An underwater inspection vehicle has a dry hull tube and, beside it, a dry battery tube. This piece joins the two near the stern and carries a propeller duct. Datum: the hull's axis, and the hull's middle for lengths aft.

- Hull tube: 110 mm outside, wall 2.5. Battery tube: 52 mm outside, wall 2, its axis parallel and 108.8 mm away.
- Duct foot, 18 x 28 mm: centred 70 mm from the hull's axis and 85 aft. Its face lies 8.5 mm above the plane of both axes; a clamp plate lies 8.5 mm below it. Two M4 screws pass through, 77 and 93 aft. The foot must sit true to a motor pod within the finished frame.
- Battery leads in 9 mm sleeving run from tube to tube, 65.5 aft, and stay dry at 15 bar outside.
- Load: 80 N sideways on the duct, level with the hull's axis. The plane of both tubes slopes 36 degrees down.
- Sea water; 120 a year.

The strut has to be a structural link, a dry cable duct and an accurate seat. I mill it from 6061-T6 and weld it all round to both tubes, so the lead passage needs no seals.

It is a round-ended bar, 48 x 19 mm, saddled to both tubes. A solid end would draw the heat away from a 2 mm tube wall. So a pocket under each saddle leaves a 3 mm lip, close to the tubes' own thickness. Between the pockets stays a 21 mm solid core for the duct.

Welding pulls the frame, so the seats are cut afterwards: 18.2 mm wide and 1 mm deep on both faces, leaving 17 mm between foot and clamp. The two 4.5 mm screw holes are drilled then too. The 9 mm lead hole passes 4.7 mm from the nearer one.

At the hull's lip, 80 N with a 35 mm lever gives 2.8 N m, or about 2 MPa. Welding access and the seats set the size, not strength.

The part in CadQuery (millimetres):

```python
"""Rear strut."""

import math
import cadquery as cq

AXIS_Z = 90  # hull axis above the floor
HULL_D = 110
HULL_R = HULL_D / 2
WIRE_PORT_D = 9
STRUT_T = 19  # arms and struts
ARM_WALL = 3
DUCT_Y = 85
FOOT_W = 18
DUCT_BOLT_PITCH = 16
SEAT_W, SEAT_DEPTH = FOOT_W + 0.2, 1  # the duct's seat is cut after welding, true to the pod's bore
SKID_X = 88
SKID_D = 52
SKID_L = 434
SKID_DROP = AXIS_Z - SKID_D / 2
SKID_REACH = math.hypot(SKID_X, SKID_DROP)
STRUT_MID = 70  # from the hull's axis to the holes of a strut
STRUT_HOLE_D = 15
REAR_STRUT = (56, 104)
SKID_PORT_Y = REAR_STRUT[0] + STRUT_T / 2
CLEAR = {2: 2.4, 3: 3.4, 4: 4.5, 5: 5.5}

STRUT_FLOORS = [STRUT_MID + side * (STRUT_HOLE_D / 2 + ARM_WALL) for side in (-1, 1)]
DUCT_BOLTS_Y = [side * DUCT_BOLT_PITCH / 2 for side in (-1, 1)]


def strut(front, rear, reach, far_d):
    """A round-ended bar along +x, saddled to the hull and to the tube whose axis lies at reach."""
    body = (
        cq.Workplane("YZ", origin=(0, (front + rear) / 2, 0))
        .slot2D(rear - front, STRUT_T)
        .extrude(reach)
    )
    for x, d in ((0, HULL_D), (reach, far_d)):
        tube = cq.Workplane("XZ", origin=(x, rear + 1, 0)).circle(d / 2).extrude(rear - front + 2)
        body = body.cut(tube)
    return body


def weld_lips(body, front, rear):
    """A pocket under each saddle of a strut leaves a lip about as thick as the tube that it is welded to."""
    for floor, reach in zip(STRUT_FLOORS, (-HULL_R, SKID_D)):
        pocket = (
            cq.Workplane("YZ", origin=(floor, (front + rear) / 2, 0))
            .slot2D(rear - front - 2 * ARM_WALL, STRUT_T - 2 * ARM_WALL)
            .extrude(reach)
        )
        body = body.cut(pocket)
    return body


rear = strut(*REAR_STRUT, SKID_REACH, SKID_D)
rear = weld_lips(rear, *REAR_STRUT)
for side in (-1, 1):  # seats of the duct and its clamp
    seat = cq.Workplane("XY").box(SEAT_W, SKID_L, 2 * SEAT_DEPTH)
    rear = rear.cut(seat.translate((STRUT_MID, DUCT_Y, side * STRUT_T / 2)))
wire_port = cq.Workplane("YZ", origin=(0, SKID_PORT_Y, 0)).circle(WIRE_PORT_D / 2).extrude(SKID_REACH)
bolts = (
    cq.Workplane("XY")
    .pushPoints([(STRUT_MID, DUCT_Y + y) for y in DUCT_BOLTS_Y])
    .circle(CLEAR[4] / 2)
    .extrude(STRUT_T, both=True)
)

result = rear.cut(wire_port).cut(bolts)
```
